Hollow shaft of a spring-return selector switch; a 7 mm light beam passes through. Millimetres from the bezel's back face, front plus.

- Housing: bore 22.8 at 6.1, 22.5 at 1.6; rear bearing 12.3 bore, -7.2 to -8.4. Stop shoulders top and bottom, 50° wide, radius 9.4 to 11.4, up to 4.7. Stops at ±45°, 1.5 N m.
- Handle: 19.9 socket, 6.1 to 9.5; pockets top and bottom at radius 7.5, 4.6 long, 2.8 and 3.6 wide. Side arms: radius 5.7 at 9.5, 5.1 from 8.8 to 5.9, tapering to 4.6 at 3.9; barbs 4 wide, radius 5.05, catching at 0.
- Return: a keyed ring's noses, top and bottom at radius 7.65 to 9, press forward with 13 N, rising to 19 N after 3.6 travel. At least 0.05 N m at centre before friction.
- Cam: plate from -8.4 to -9.5, driven in one position only, held against 99 N.
- A tube 8.6 across enters from behind to -8.8.
- 100,000 yearly, greased.

Ramps, bearings and snap hooks all want acetal: it slides well and bends without cracking. White passes light along. Moulding forms everything in one piece.

Two V ramps use the 3.6 mm of ring travel over 45°, so they rise 0.08 mm per degree. That gives 13 × 4.58 = 60 N mm at centre. They run on to 51° and have no pocket at the end, so nothing catches the ring at full throw.

Stop lugs 40° wide leave 90° between the shoulders. Each takes 73 N on about 4.5 mm². Two lugs on the face, unequal like the handle's pockets, carry crush ribs that remove play. Windows catch the handle's barbs.

On the tail, dogs 3 and 4.4 mm wide drive the cam in one position. Between them, two fingers hook behind it by 0.6 mm; the entering tube then blocks them from bending in. A groove between ramps and tube avoids a wall 4.7 mm thick. The walls stay uneven: 2.5 mm at the ramps, 1 to 1.5 in the tube, 0.8 in the rim beside the ramps. Check the first mouldings for sinks and an out-of-round rim.

CAD program (FreeCAD, mm):

```python
"""Rotor."""

from math import radians, sin, tan

import FreeCAD as App
import Part
from FreeCAD import Vector

DRAFT = 0.6
PLAY = 0.1
BARB_L = 1.3
SNAP_PLAY = 0.15
SEAT_Z = 6.1
JOURNAL_R, FLOOR_Z, STOP_Z = 11.4, 1.6, 4.7  # front bearing and stop shoulders
RIB_R = 6.15
RIB_Z = -7.2
RIB_BACK_Z = -8.4
FACE_Z = 9.5
POCKET_DRAFT = 1.2
POCKETS = ((90, 2.8), (270, 3.6))  # angle and width: unequal, so the handle goes on one way only
SLEEVE_Z = 6.1
HUB_R = 5.1
HUB_Z = SLEEVE_Z - 0.2
HUB_TAPER_Z = 3.9
ARM_Z = 0
BARB_W = 4
ROTOR_R, MOUTH_R = 9.9, 6.3  # its face, and the mouth of the light bore
TUBE_R, TAIL_BORE_R = RIB_R - PLAY, 4.5
COLLAR_R, COLLAR_Z, STOP_ARC, FLOAT = JOURNAL_R - 0.15, SEAT_Z - 0.2, 40, 0.2
VEE_R, VEE_OUT_R, VEE_Z, VEE_ARC, VEE_RATE = 7.4, 9.1, 8.3, 51, 0.08  # return ramps, rate in mm a degree
DRIVE_Y, DRIVE_L, DRIVE_H, CRUSH = 8, 3, 2.5, 0.02  # lugs in the handle's pockets, with crush ribs
WINDOW_W, WINDOW_H, WINDOW_Z = BARB_W + 3 * PLAY, BARB_L + 3 * PLAY, ARM_Z + SNAP_PLAY  # for the handle's barbs
FINGER_W, FINGER_R, FINGER_BARB, FINGER_ROOT_Z, TAIL_Z, SLOT_W = 4.6, 5.5, 0.65, -2.8, -11, 6.8  # they hold the cam
DOGS, DOG_Z = ((0, 3), (180, 4.4)), -9.3  # angle and width: they drive the cam, which goes on one way only
CAM_R = 7.7
CAM_Z = -9.5
AXIS = Vector(0, 0, 1)


def lean(height, angle=DRAFT):
    return abs(height) * tan(radians(angle))


def radial(angle):
    return App.Placement(Vector(), App.Rotation(AXIS, angle) * App.Rotation(Vector(1, 0, 0), 90))


def section(*corners, plane=radial(0)):
    """An outline through (r, z) corners; a third number rounds that corner."""
    points = [plane.multVec(Vector(corner[0], corner[1], 0)) for corner in corners]
    bends = []
    for i, corner in enumerate(corners):
        point = points[i]
        if len(corner) == 2:
            bends.append((point,))
            continue
        radius = corner[2]
        back = (points[i - 1] - point).normalize()
        ahead = (points[(i + 1) % len(points)] - point).normalize()
        half = back.getAngle(ahead) / 2
        middle = (back + ahead).normalize() * (radius / sin(half) - radius)
        reach = radius / tan(half)
        bends.append((point + back * reach, point + middle, point + ahead * reach))
    edges = []
    for last, bend in zip(bends[-1:] + bends[:-1], bends):
        edges.append(Part.LineSegment(last[-1], bend[0]).toShape())
        if len(bend) == 3:
            edges.append(Part.Arc(*bend).toShape())
    return Part.Wire(edges)


def turned(*corners, start=0, arc=360):
    """A section revolved about the z axis."""
    return Part.Face(section(*corners, plane=radial(start))).revolve(Vector(), AXIS, arc)


def block(length, width, height, top):
    """A box centred on the z axis, under z = top."""
    return Part.makeBox(length, width, height, Vector(-length / 2, -width / 2, top - height))


def ramp(inner, outer, base, start, end):
    """A helical ramp that stands on z = base and runs from one (angle, z) to another."""
    steps = [[a + (b - a) * k / 4 for a, b in zip(start, end)] for k in range(5)]
    wires = [section((inner, base), (outer, base), (outer, z), (inner, z), plane=radial(angle)) for angle, z in steps]
    return Part.makeLoft(wires, True, False, False, 8)


def blade(r, length, width, corner, start, end, angle=DRAFT):
    """A rounded bar at radius r that narrows by its draft from z = start to z = end."""
    wires = []
    for z, less in ((start, 0), (end, 2 * lean(end - start, angle))):
        x, y = (length - less) / 2, (width - less) / 2
        wires.append(section((-x, -y, corner), (x, -y, corner), (x, y, corner), (-x, y, corner),
                             plane=App.Placement(Vector(r, 0, z), App.Rotation())))
    return Part.makeLoft(wires, True, True)


def rotor_bore():
    """The light bore: it flares at the front and takes the handle's arms."""
    hub_r = HUB_R + PLAY
    return turned((0, TAIL_Z), (TAIL_BORE_R, TAIL_Z), (TAIL_BORE_R + lean(HUB_TAPER_Z - TAIL_Z), HUB_TAPER_Z - 0.2),
                  (hub_r - lean(FACE_Z - HUB_Z), HUB_Z - 0.2), (hub_r, FACE_Z - 1.1), (MOUTH_R, FACE_Z), (0, FACE_Z))


def vee_ramps():
    """Two V ramps, with no pocket at their ends."""
    wall = (VEE_R - 0.1, VEE_OUT_R + 0.1, VEE_Z + 0.5)
    ramps = []
    for middle in (90, 270):
        for way in (1, -1):
            crest = (middle + way * VEE_ARC, VEE_Z - VEE_ARC * VEE_RATE)
            ramps.append(ramp(*wall, (middle - way, VEE_Z + VEE_RATE), crest))
            ramps.append(ramp(*wall, crest, (crest[0] + way * 8, VEE_Z + 0.1)))
    fused = ramps[0]
    for other in ramps[1:]:
        fused = fused.fuse(other)
    return fused


def dogs(height):
    """The two dogs on the rotor's tail."""
    bars = [Part.makeBox(CAM_R, width, height, Vector(0, -width / 2, DOG_Z)).rotated(Vector(), AXIS, angle)
            for angle, width in DOGS]
    return bars[0].fuse(bars[1]).common(Part.makeCylinder(TUBE_R, height, Vector(0, 0, DOG_Z)))


collar_back, lug_z, end_z = STOP_Z + FLOAT + PLAY, FLOOR_Z + FLOAT, RIB_BACK_Z + SNAP_PLAY
barb_r, root_r, neck_r = FINGER_R + FINGER_BARB, TUBE_R + lean(FINGER_ROOT_Z - RIB_Z), TUBE_R + lean(VEE_Z - 0.7 - RIB_Z)

fingers = turned((0, FINGER_ROOT_Z), (root_r, FINGER_ROOT_Z), (FINGER_R, FINGER_ROOT_Z - 0.7, 1), (FINGER_R, CAM_Z),
                 (barb_r, CAM_Z), (barb_r, CAM_Z - 0.3), (FINGER_R - 0.2, TAIL_Z), (0, TAIL_Z))
fingers = fingers.common(block(FINGER_W, 2 * ROTOR_R, -TAIL_Z, 0))

tail = dogs(end_z - DOG_Z)
tail = tail.cut(turned((TUBE_R - 0.4, DOG_Z - PLAY), (TUBE_R + PLAY, DOG_Z - PLAY), (TUBE_R + PLAY, DOG_Z + 0.4)))

# Face, rim and bearing collar
rotor = turned((0, VEE_Z), (VEE_OUT_R, VEE_Z), (VEE_OUT_R + 0.05, collar_back), (COLLAR_R, collar_back), (COLLAR_R, COLLAR_Z),
               (ROTOR_R + lean(FACE_Z - COLLAR_Z), COLLAR_Z, 0.15), (ROTOR_R, FACE_Z, 0.3), (0, FACE_Z))

# Ramps on the rim, with a groove between them and the tube
rotor = rotor.fuse(vee_ramps())
rotor = rotor.cut(turned((0, 0), (VEE_R + lean(VEE_Z), 0), (VEE_R, VEE_Z), (0, VEE_Z)))
rotor = rotor.fuse(turned((0, end_z), (TUBE_R, end_z), (TUBE_R, RIB_Z), (neck_r, VEE_Z - 0.7), (neck_r + 0.7, VEE_Z), (0, VEE_Z)))

# Two dogs drive the cam; between them two fingers in a slot snap behind it
rotor = rotor.fuse(tail)
rotor = rotor.cut(block(SLOT_W, 2 * VEE_R, -TAIL_Z, FINGER_ROOT_Z))
rotor = rotor.fuse(fingers)
rotor = rotor.cut(rotor_bore())

# Stop lugs
for middle in (0, 180):
    rotor = rotor.fuse(turned((VEE_OUT_R + 0.15, collar_back), (COLLAR_R - 0.1, collar_back), (COLLAR_R - 0.15, lug_z, 0.3),
                              (VEE_OUT_R + 0.2, lug_z), start=middle - STOP_ARC / 2, arc=STOP_ARC))

# Lugs that the handle drives, with crush ribs and a lead-in
for angle, width in POCKETS:
    lug = blade(DRIVE_Y, DRIVE_L, width - 2 * PLAY, 0.6, FACE_Z, FACE_Z + DRIVE_H, POCKET_DRAFT)
    rib = blade(DRIVE_Y, 1, width + 2 * CRUSH, 0.4, FACE_Z, FACE_Z + DRIVE_H - 0.6, POCKET_DRAFT)
    rotor = rotor.fuse(lug.rotated(Vector(), AXIS, angle))
    rotor = rotor.fuse(rib.rotated(Vector(), AXIS, angle))
rotor = rotor.removeSplitter()
rotor = rotor.makeChamfer(0.4, [e for e in rotor.Edges if e.CenterOfMass.z > FACE_Z + DRIVE_H - 0.01])

# Windows for the handle's barbs
rotor = rotor.cut(block(2 * VEE_R, WINDOW_W, WINDOW_H, WINDOW_Z))

result = rotor
Part.show(result)
```
